- Driven wheel of a 24 g solar toy car, one at each end of the axle. 400,000 a year.
- Measured from the car's middle: the axle, plain 1.2 ± 0.011 mm steel wire, ends at 29 mm; the housing's flat side wall is at 22 mm; the tread's middle belongs at 28.5 mm. The axle floats 0.15 mm each way.
- The floor is 15 mm below the axle. The car may reach 35 mm from its middle.
- Children push it on and pull it off by hand, at about 20 N.
- Forced round, it must give way well before 30 mN m, where the gears break.
- Leaned on from the side, it mustn't bend the axle.
- The axle's end must not be exposed.

The floor sets the diameter at 30 mm; the disc is 3 mm thick. ABS stands being pushed on and off, and a mould parted at the middle of the tread lets the tread taper both ways.

The grip is deliberately small: three lands, 0.2 mm wide and 2 mm long, 0.06 mm tight on the wire. At 20 N they slip at 20 × 0.6 = 12 mN m, well under the gears' 30. The rest of the bore is 1.3 mm and only guides.

The bore is blind, with 2 mm of plastic over the axle's end.

Toward the housing, an 8 mm skirt stops 0.35 mm short of the wall. A wheel pushed askew by atan(0.35 / 4) = 5°, or 3 to 7° with the axle's float, leans there, which spares the wire. A groove between skirt and centre boss avoids a thick lump.

Four 6.7 mm and four 3.6 mm holes take out about a quarter of the disc's area and leave 1.6 mm of rim.

CAD program (OpenSCAD, mm):

```openscad
// Rear wheel, about z: z = 0 is the middle of its tread, 28.5 mm from the car's middle, and +z points away from the car.

$fn = 96;

DRAFT = 1;  // degrees, on walls
RIB_DRAFT = 0.6;  // degrees, on ribs, bosses and pins
// both on the diameter: interference on three narrow lands, whose width and length set the grip, and clearance in the flutes between them
LAND_TIGHT = 0.06;
FLUTE_RELIEF = 0.1;
LEAD_IN = 0.3;
WHEEL_D = 30;
WHEEL_T = 3;
WHEEL_EDGE = 0.6;
TRACK = 57;
WHEEL_HOLES = 4;
WHEEL_HOLE_CIRCLE = 20;
BIG_HOLE_D = 6.7;
SMALL_HOLE_D = 3.6;
HUB_D = 9.5;
HUB_H = 1;
// boss on the inner side
HUB_BOSS_D = 3.6;
HUB_GROOVE_D = 6;
// a wheel that is pushed askew by 5 degrees leans on the pod's wall with this skirt, which spares the axle
HUB_SKIRT_D = 8;
HUB_GAP = 0.35;
// a wheel goes on and off with 20 N; forced round, it slips at 12 mN m, where the teeth bear over 30
HUB_LAND_W = 0.2;
HUB_LAND_L = 2;
POD_HALF = 22;
AXLE_D = 1.2;
AXLE_L = 58;
ROOT_BLEND = 0.3;

boss_end = POD_HALF + HUB_GAP - TRACK / 2;
floor_z = (AXLE_L - TRACK) / 2;
eps = 0.01;

// Half profile of a drafted round boss that has this diameter at its crest and thickens toward its root; both are heights.
module stud(diameter, crest, root) {
    spread = abs(root - crest) * tan(RIB_DRAFT);
    polygon([[0, crest], [diameter / 2, crest], [diameter / 2 + spread, root], [0, root]]);
}

// A bore that grips a plain shaft on three lands of this width.
module fluted(shaft, land) {
    difference() {
        circle(d = shaft + FLUTE_RELIEF);
        for (a = [0, 120, 240])
            rotate(a) translate([shaft / 2, 0]) square([shaft / 2, land], center = true);
    }
    circle(d = shaft - LAND_TIGHT);
}

// Profile of a disc about z, drafted both ways from the middle of its tread, with rounded edges.
module disc(diameter, thickness) {
    r = diameter / 2;
    h = thickness / 2;
    end = r - h * tan(DRAFT);
    offset(r = WHEEL_EDGE, $fn = 32) offset(delta = -WHEEL_EDGE)
        polygon([[end, -h], [r, 0], [end, h], [-end, h], [-r, 0], [-end, -h]]);
}

module wheel_profile() {
    difference() {
        union() {
            intersection() {
                offset(r = -ROOT_BLEND, $fn = 32) offset(delta = ROOT_BLEND) {
                    disc(WHEEL_D, WHEEL_T);
                    disc(HUB_D, WHEEL_T + 2 * HUB_H);
                }
                translate([0, -WHEEL_D / 2]) square(WHEEL_D);
            }
            stud(HUB_SKIRT_D, boss_end, 0);
        }
        stud(HUB_GROOVE_D, 0, boss_end - eps);
    }
    stud(HUB_BOSS_D, boss_end, 0);
}

// A hole through the disc that has this diameter on the outer side and widens toward the inner side.
module wheel_hole(diameter) {
    translate([WHEEL_HOLE_CIRCLE / 2, 0, -WHEEL_T / 2 - eps])
        cylinder(h = WHEEL_T + 2 * eps,
                 r1 = diameter / 2 + (WHEEL_T + eps) * tan(DRAFT),
                 r2 = diameter / 2 - eps * tan(DRAFT));
}

module axle_bore() {
    mouth = AXLE_D / 2 + LEAD_IN + eps * tan(30);
    translate([0, 0, boss_end - eps]) {
        cylinder(h = floor_z - HUB_LAND_L - boss_end + eps, d = AXLE_D + FLUTE_RELIEF);
        cylinder(h = mouth / tan(30), r1 = mouth, r2 = 0);
    }
    translate([0, 0, floor_z - HUB_LAND_L - eps])
        linear_extrude(HUB_LAND_L + eps) fluted(AXLE_D, HUB_LAND_W);
}

module rear_wheel() {
    difference() {
        rotate_extrude() wheel_profile();
        for (i = [0 : WHEEL_HOLES - 1]) {
            rotate(i * 360 / WHEEL_HOLES) wheel_hole(BIG_HOLE_D);
            rotate((i + 0.5) * 360 / WHEEL_HOLES) wheel_hole(SMALL_HOLE_D);
        }
        axle_bore();
    }
}

rear_wheel();
```
